- Job: keeps rain out of the gap where a ventilation or service panel comes through the end wall of an outdoor robot's plastic shell.
- Panel: a box 190 wide and 80 high with 3 mm corner radii. It is pushed level through the wall after this part is in place.
- Wall: its opening is 191 x 81 mm, corner radii 3.5. The wall leans 5.8° from upright, so the box meets it at a slant.
- The part sits on the wall's inner face, which is flat for 47 mm above the opening's middle.
- Motion: the wall creeps about 1 mm along the box as the sun warms the shell.
- Outdoors, -10 to +40 °C.
- 200 a year.

The part must follow a box that slides, so it is a soft lip: a flat frame, laser cut from 3 mm EPDM sheet. A flat shape needs no mould.

The hole is 188 x 78.8 mm. Across the width it is 2 mm smaller than the box, so each side grips by 1 mm. On the leaning wall the box measures 80/cos 5.8° = 80.4 high, which leaves 0.8 mm of grip above and below. A hole made 2 mm under the box's upright height would pinch harder there than at the sides.

Outside, the frame is 202 x 92.8 mm. That gives a band of about 5.5 mm on the wall round the opening, enough for a bead of adhesive. Its top edge lies 46.4 mm above the middle, just inside the flat part of the wall. The corners are 2 mm inside and 9 mm outside, so the band keeps its width round them.

The model, in CadQuery:

```python
"""Panel collar. Lies inside an end wall of the shell, and grips the grille or the service panel; it is higher than they are, since it leans."""

import cadquery as cq

GRILLE = (190, 80)
COLLAR_WIDTH, COLLAR_GRIP, COLLAR_SHEET = 6, 1, 3
length = GRILLE[0]
width = GRILLE[1] + 0.8
corner = 3


def plate(grow):
    return (
        cq.Workplane("XY")
        .rect(length + 2 * grow, width + 2 * grow)
        .extrude(COLLAR_SHEET)
        .edges("|Z")
        .fillet(corner + grow)
    )


result = plate(COLLAR_WIDTH).cut(plate(-COLLAR_GRIP))
```
